Please design the plate that closes the top of a small robot's trunk and carries its turning head. Take the head's pan axis as datum, x back, y right.

- The head stands on a fixed servo horn, an 18 mm disc with three screws of 2 mm on a 12 mm circle. One of the three is straight ahead. The horn's centre screw has a 4.6 mm head and must be reachable from below.
- A mast flange lies underneath, with M2.5 screws at x = 10, y = ±10.
- Two brackets lie underneath, with M2.5 screws at x = 10, y = ±18.5.
- A 99 mm wide circuit board stands below, its display reaching 16 mm ahead of the axis. Both want cover from above.

The head weighs 70 g, with its centre about 25 mm ahead of the axis. The robot works indoors and sometimes falls. Quantity: two a year.

Every neighbour lies flat against this piece, above or below, so it stays flat: 1 mm aluminium 5052, laser-cut, with no bends.

The head's weight acts 35 mm ahead of the screw row: 0.7 N × 35 mm = 24 N·mm. The plate is 79 mm wide there, less four 2.7 mm holes, which gives 11 mm³ and about 2 MPa. Strength doesn't set the thickness.

For cover, the plate is 99 mm wide like the board and reaches 24 mm ahead of the axis, 8 mm past the display. Behind, it ends at x = 14, 4 mm past the screw centres, and its rear corners are cut off at a slant.

The horn's three holes are 2.2 mm, round a 6 mm hole that passes the centre screw's head. All outer corners have 2 mm radii.

The part in FreeCAD (millimetres):

```python
"""Top plate."""

import math
import FreeCAD as App
import Part
from FreeCAD import Vector

LEFT, RIGHT = -1, 1
SIDES = (LEFT, RIGHT)
FRAME_T = 1
M2_CLEAR = 2.2
M25_CLEAR = 2.7
MICRO = {"circle": 12}
CONTROLLER_W = 99
BRACKET_Y = 24
BRACKET_HOLE = (10, 18.5)
TOP_FRONT, TOP_BACK, TOP_CORNER = -24, 14, 7
TOP_SCREWS = [(10, -10), (10, 10)]


def horn_holes(size):
    return [(size["circle"] / 2 * math.cos(math.radians(a)), size["circle"] / 2 * math.sin(math.radians(a))) for a in (60, 180, 300)]


def horn_pattern(size):
    """Three holes for a horn's screws, round one that leaves its centre screw free."""
    pattern = [Part.makeCylinder(size["circle"] / 4, FRAME_T)]
    for x, y in horn_holes(size):
        pattern.append(Part.makeCylinder(M2_CLEAR / 2, FRAME_T, Vector(x, y, 0)))
    return pattern


half = [(TOP_FRONT, CONTROLLER_W / 2), (TOP_CORNER, CONTROLLER_W / 2), (TOP_BACK, BRACKET_Y + 2)]
points = [Vector(x, -y, 0) for x, y in half] + [Vector(x, y, 0) for x, y in reversed(half)]
outline = Part.Face(Part.makePolygon(points + points[:1]))
plate = outline.extrude(Vector(0, 0, FRAME_T))
plate = plate.makeFillet(2, [e for e in plate.Edges if e.BoundBox.ZLength > FRAME_T / 2])

holes = horn_pattern(MICRO)
for x, y in TOP_SCREWS + [(BRACKET_HOLE[0], s * BRACKET_HOLE[1]) for s in SIDES]:
    holes.append(Part.makeCylinder(M25_CLEAR / 2, FRAME_T, Vector(x, y, 0)))

result = plate.cut(holes)
Part.show(result)
```
